- The lowest cover of a delivery robot: it runs round the base, hides the edge of the chassis plate and meets shoes and chair legs first.
- Datum: floor, under the middle of the wheel axle; y to the rear.
- Plate: underside at z 30, 4.76 thick, steel. Half width 258.5; nose at y -277.5, tail at 284.5; all corners rounded.
- M4 threads in it at (±116, -262), (±244, -156), (±250, 0), (±240, 164), (±116, 269).
- Keep clear: four 126 mm caster openings at (±152, ±188); 10.5 mm screw heads under the plate at (±244.5, ±96).
- Above: covers start at z 54.5, with an outline 5.5 mm outside the plate's.
- Nothing lower than z 20, nor more than 350 mm from the datum in plan.
- Wet floors, wiping. 3,000 a year.

A ring this long in a moulded plastic never comes out at quite its nominal size, and that decides the fastening. The farthest screws stand 580 mm apart. If ABS shrinkage scatters by 0.2%, this distance varies by about 1.2 mm either way.

So the ten holes are slots of 4.5 x 6 mm that point to the middle. Each gives its screw 1 mm either way along the slot, and a pair takes 2 mm. Across the slots the fit stays close, which keeps the band centred under the covers. Washers bridge the slots, and the screw heads end 24 mm above the floor.

A 3 mm flange lies under the plate, cut away for casters and screw heads. The wall rises from it to z 54, leaving a 0.5 mm seam. It is widest at z 48, where it stands 3.5 mm outside the cover above and so takes the knocks. The mould parts on that widest line. Four gates under the flange fill the ring.

The part in build123d (millimetres):

```python
"""Lower band."""

from math import asin, atan2, cos, degrees, sin
from build123d import *

SIDES = (1, -1)  # the robot's left, then its right
CLEAR = {3: 3.4, 4: 4.5, 5: 5.5, 6: 6.6}  # ISO 273, medium
UP = (Align.CENTER, Align.CENTER, Align.MIN)
HALF_W, HALF_L, CORNER_R, END_R = 250, 269, 150, 1000
TAIL = (276, 165)  # half length and corner radius
BAND_BOTTOM, BAND_FLOOR, BAND_WIDEST, BAND_TOP, BAND_FLANGE = 27, 30, 48, 54, -8
BAND_OUT = [(BAND_BOTTOM, 11), (33, 15.5), (BAND_WIDEST, 17.5), (BAND_TOP, 15.5)]
BAND_IN = [(BAND_FLOOR, 9.5), (34.5, 12.5), (BAND_TOP, 13.4)]
LEG_X = 235
CORNERS = [(a, b) for b in (-1, 1) for a in SIDES]
BAND_SCREWS = [(s * x, y) for x, y in ((116, -262), (244, -156), (HALF_W, 0), (240, 164), (116, 269)) for s in SIDES]
BAND_SLOT_L = 6  # the band's slots point to its middle: they take up its shrinkage and keep it centred
FOOT_PAD_Y = 96
FOOT_SCREW_X = 9.5
FOOT_SCREWS = [(s * LEG_X + a * FOOT_SCREW_X, b * FOOT_PAD_Y) for s in SIDES for a, b in CORNERS]
ROCKER_X = 152
CASTER_Y, CASTER_WELL = 188, 126
CASTERS = [(a * ROCKER_X, b * CASTER_Y) for a, b in CORNERS]


def plan(grow, z=0, half_w=HALF_W, nose=(HALF_L, CORNER_R), tail=TAIL):
    """The base's outline at height z: straight flanks, and a bowed nose and tail, each (half length, corner radius)."""
    flank = []
    with BuildSketch(Plane.XY.offset(z)) as outline:
        with BuildLine():
            for s, (half_l, corner) in zip(SIDES, (tail, nose)):
                turn, r = asin((half_w - corner) / (END_R - corner)), corner + grow
                flank.append(s * (half_l - END_R + (END_R - corner) * cos(turn)))
                x, y = s * (half_w - corner + r * sin(turn)), flank[-1] + s * r * cos(turn)
                RadiusArc((s * (half_w + grow), flank[-1]), (x, y), -r)
                ThreePointArc((x, y), (0, s * (half_l + grow)), (-x, y))
                RadiusArc((-x, y), (-s * (half_w + grow), flank[-1]), -r)
            for s in SIDES:
                Line([(s * (half_w + grow), y) for y in flank[::-s]])
        make_face()
    return outline.sketch.face()


def hull(rows):
    """The plan, lofted through rows of (height, growth)."""
    with BuildPart() as body:
        loft([plan(grow, z) for z, grow in rows], ruled=True)
    return body.part


with BuildPart() as band:
    add(hull(BAND_OUT))
    fillet(band.edges().filter_by_position(Axis.Z, BAND_OUT[1][0] - 0.1, BAND_OUT[1][0] + 0.1), 8)
    add(hull(BAND_IN), mode=Mode.SUBTRACT)
    add(hull([(BAND_BOTTOM, BAND_FLANGE), (BAND_FLOOR, BAND_FLANGE + 0.1)]), mode=Mode.SUBTRACT)
    with BuildSketch(Plane.XY.offset(BAND_BOTTOM)):
        with Locations([Pos(x, y) * Rot(0, 0, degrees(atan2(y, x))) for x, y in BAND_SCREWS]):
            SlotOverall(BAND_SLOT_L, CLEAR[4])
    extrude(amount=BAND_FLOOR - BAND_BOTTOM, mode=Mode.SUBTRACT)
    for radius, places in ((6.5, [at for at in FOOT_SCREWS if abs(at[0]) > LEG_X]), (CASTER_WELL / 2, CASTERS)):  # room for screws and casters
        with Locations([(x, y, BAND_BOTTOM) for x, y in places]):
            Cylinder(radius, BAND_FLOOR - BAND_BOTTOM, align=UP, mode=Mode.SUBTRACT)

result = band.part
```
